This part closes one flank of a tracked robot's sealed hull and carries that flank's track, up to the robot's whole 1,100 N. Measured forward and up from a point on the ground, a 3 mm aluminium floor sheet is welded to it along a middle line through (302, 241.5), (318, 197), (308, 102), (269, 67.5), (-409, 67.5), (-443, 102) and (-443, 242), and a deck rim lies on top at 242, from -449 to 308. From outside, with the inside out of reach, it takes a drive at (-369, 119) with a 60 mm spigot and four M6 on 76 mm, the first 45 degrees up from forward, screwed into a motor behind; a hub at (11, 186) with a 24 mm spigot and six M6 on 50 mm, the first 30 degrees up from forward; M10 supports at (256, 135) and (-125, 135); and brackets with M8 at (291, 228), (296, 200), (-298, 228) and (-318, 208) and M6 at (296, 155). The faces of all that is bolted through the hull take liquid sealant, and the threads take threadlocker. Rain and mud; 60 a year.

The part is flat, welded along its whole edge and full of holes, so I laser-cut it from 6 mm 5052-H32 sheet. That alloy welds well, though it goes softer beside the seam.

The outline follows the floor sheet but stands about 4 mm outside it. This leaves a ledge for a fillet weld from outside. The top edge is straight at 242 for the rim.

Nobody can hold a nut inside the closed hull, so most threads have to stay in the plate. Holes of 8.7 mm take self-clinching M6 nuts, 10.5 mm ones take M8 nuts, and two of 10 mm take M10 studs. Only the drive's four holes are plain 6.6 mm clearance, as the motor behind has the threads. The spigot holes are 60.4 and 24.3 mm, which gives the parts 0.3 to 0.4 mm of play. Between the hub's spigot hole and its nuts 8.5 mm of plate remains.

The model, in CadQuery:

```python
"""Hull side."""

import math
import cadquery as cq

CLEAR = {2.5: 2.9, 3: 3.4, 4: 4.5, 5: 5.5, 6: 6.6, 8: 9, 10: 11}
CLINCH = {6: (8.7, 11, 4), 8: (10.5, 12.7, 5.5)}  # self-clinching nuts: hole, body, height
SIDE_T = 6
RIM_LOW = 242
NOSE, TAIL = 308, -449
SIDE_OUTLINE = [(NOSE, RIM_LOW), (TAIL, RIM_LOW), (TAIL, 99), (-412, 62), (272, 62), (314, 99), (324, 198)]
FRONT_BOLTS, STRUT_BOLT, REAR_BOLTS = [(291, 228), (296, 200)], (296, 155), [(-298, 228), (-318, 208)]
CARCASS = 8
TREAD_H = 10
TRACK_PITCH = 60
SPROCKET_TEETH = 11
SPROCKET_R = round(SPROCKET_TEETH * TRACK_PITCH / math.tau - CARCASS / 2)
SPROCKET = (-369, SPROCKET_R + CARCASS + TREAD_H)
BEAM_HUB = (11, 186)
HUB_FOOT_PCD = 50
HUB_PILOT = 24
BEAM_SPACERS = [(256, 135), (-125, 135)]
DRIVE_PCD = 76


def polar(r, angle, about=(0, 0)):
    return about[0] + r * math.cos(math.radians(angle)), about[1] + r * math.sin(math.radians(angle))


def ring(pcd, count, first=0, about=(0, 0)):
    return [polar(pcd / 2, first + 360 * k / count, about) for k in range(count)]


HUB_FOOT_BOLTS = ring(HUB_FOOT_PCD, 6, 30, BEAM_HUB)

result = (
    cq.Workplane("XY")
    .polyline(SIDE_OUTLINE).close()
    .extrude(SIDE_T)
    .edges("|Z").fillet(1)
    .faces(">Z").workplane(origin=(0, 0, SIDE_T))
    .pushPoints([SPROCKET]).hole(60.4)
    .pushPoints(ring(DRIVE_PCD, 4, 45, SPROCKET)).hole(CLEAR[6])
    .pushPoints([BEAM_HUB]).hole(HUB_PILOT + 0.3)
    .pushPoints(HUB_FOOT_BOLTS + [STRUT_BOLT]).hole(CLINCH[6][0])
    .pushPoints(FRONT_BOLTS + REAR_BOLTS).hole(CLINCH[8][0])
    .pushPoints(BEAM_SPACERS).hole(10)
)
```
